A bonded aluminium rotor blade is too thin at its root for the fork that holds it. One reinforcement goes on each face; this is the one for the +y face.

- Datum: the root pin's axis at the blade's mid-plane; z toward the tip, x toward the nose.
- Blade: 100 mm chord, NACA 0015 nose with the pin at its quarter chord, straight behind 36 % of the chord. It is 7.4 mm thick from mid-plane to surface at the pin, and ends at z = -30.
- Finished root: flat, 10 mm from mid-plane, for a 42 mm friction lining.
- Pin bush: 18 mm outside.
- Fork's throat: z = -32 at the root's faces. The root must touch it at between 5 and 6° of swing about the pin, either way.
- Load: 27.5 kN outward, with flapwise bending that must pass gently into the blade.
- Rain and salt air; 180 a year.

The inner side has to match the blade's curve for a thin, even glue line, while the outer side must be flat. Milling from 7075 plate gives both, and the alloy expands with the blade.

At the pin the doubler is 2.6 mm thick, enough to bring the root's face out to 10 mm. Beyond z = 30 it narrows from 63 mm to a 16 mm tongue at z = 170, and thins to 0.9 mm there on the pin's line. A blunt end would concentrate bending in the blade.

Even if the two doublers took the whole pull, 13.75 kN over about 8,900 mm² would load the glue by 1.5 MPa.

The inner end is 46 mm wide. At 5° its corners have moved inward by 1.9 mm, and at about 5.3° they meet the fork's throat, making the stop. The wider trailing side is cut back at 45° so that it doesn't touch first. An 18 mm hole takes the bush.

The part in CadQuery (millimetres):

```python
"""Left doubler."""

import math
import cadquery as cq

TIP, CHORD, THICKNESS = 1600, 100, 0.15  # NACA 0015
ROOT_BUSH = 18
ROOT_BOLT = 245
BLADE_ROOT = 215
ROOT_T = 20
BLADE_AXIS = 0.25
BLADE_STATIONS = (0, 0.004, 0.016, 0.04, 0.07, 0.12, 0.19, 0.27, 0.36)  # shares of the chord; the skins begin at the last
BLADE_SKIN = 0.38
BLADE_TAB = 6
DOUBLER, DOUBLER_TAPER = (23, 40, 8), (275, 415, 8.3)  # ahead of the pin, behind it, half its tongue; from, to, height at the tongue


def airfoil(s):
    """The upper side at that share of the chord; x = 0 is the pitch axis, and the nose points to +x."""
    half = 5 * THICKNESS * (0.2969 * math.sqrt(s) - 0.126 * s - 0.3516 * s ** 2 + 0.2843 * s ** 3 - 0.1015 * s ** 4) + 0.004 * s ** 4
    return (BLADE_AXIS - s) * CHORD, half * CHORD


TRAILING_EDGE = (BLADE_AXIS - 1) * CHORD


def nosed_section(*tail):
    """The airfoil's nose, closed by these corners of the upper side and their mirror."""
    upper = [airfoil(s) for s in BLADE_STATIONS]
    points = upper[::-1] + [(x, -y) for x, y in upper[1:]]
    section = cq.Workplane("XY").moveTo(*points[0])
    for k in range(0, len(points) - 1, 2):
        section = section.threePointArc(points[k + 1], points[k + 2])
    for x, y in [(x, -y) for x, y in tail] + list(tail[::-1]):
        section = section.lineTo(x, y)
    return section.close()


def blade_section():
    return nosed_section((TRAILING_EDGE + BLADE_TAB, BLADE_SKIN), (TRAILING_EDGE, BLADE_SKIN))


def doubler_outline():
    (ahead, behind, tongue), (start, end, _) = DOUBLER, DOUBLER_TAPER
    return cq.Workplane("XZ").polyline([(ahead, BLADE_ROOT), (ahead, start), (tongue, end), (-tongue, end), (-behind, start), (-behind, BLADE_ROOT + behind - ahead), (-ahead, BLADE_ROOT)]).close()


def make_left_doubler():
    """Bonded onto the blade's root; it tapers, to lead the bending out of the spar. Here z runs from the rotor's axis, so the pin, the brief's datum, is at z = 245."""
    start, end, high = DOUBLER_TAPER
    taper = (
        cq.Workplane("YZ")
        .polyline([(ROOT_T / 2, start), (high, end), (ROOT_T, end)])
        .close()
        .extrude(CHORD, both=True)
    )
    bolt_hole = cq.Workplane("XZ").center(0, ROOT_BOLT).circle(ROOT_BUSH / 2).extrude(-ROOT_T)
    return (
        doubler_outline()
        .extrude(-ROOT_T / 2)
        .cut(taper)
        .cut(blade_section().extrude(TIP))
        .cut(bolt_hole)
    )


result = make_left_doubler()
```
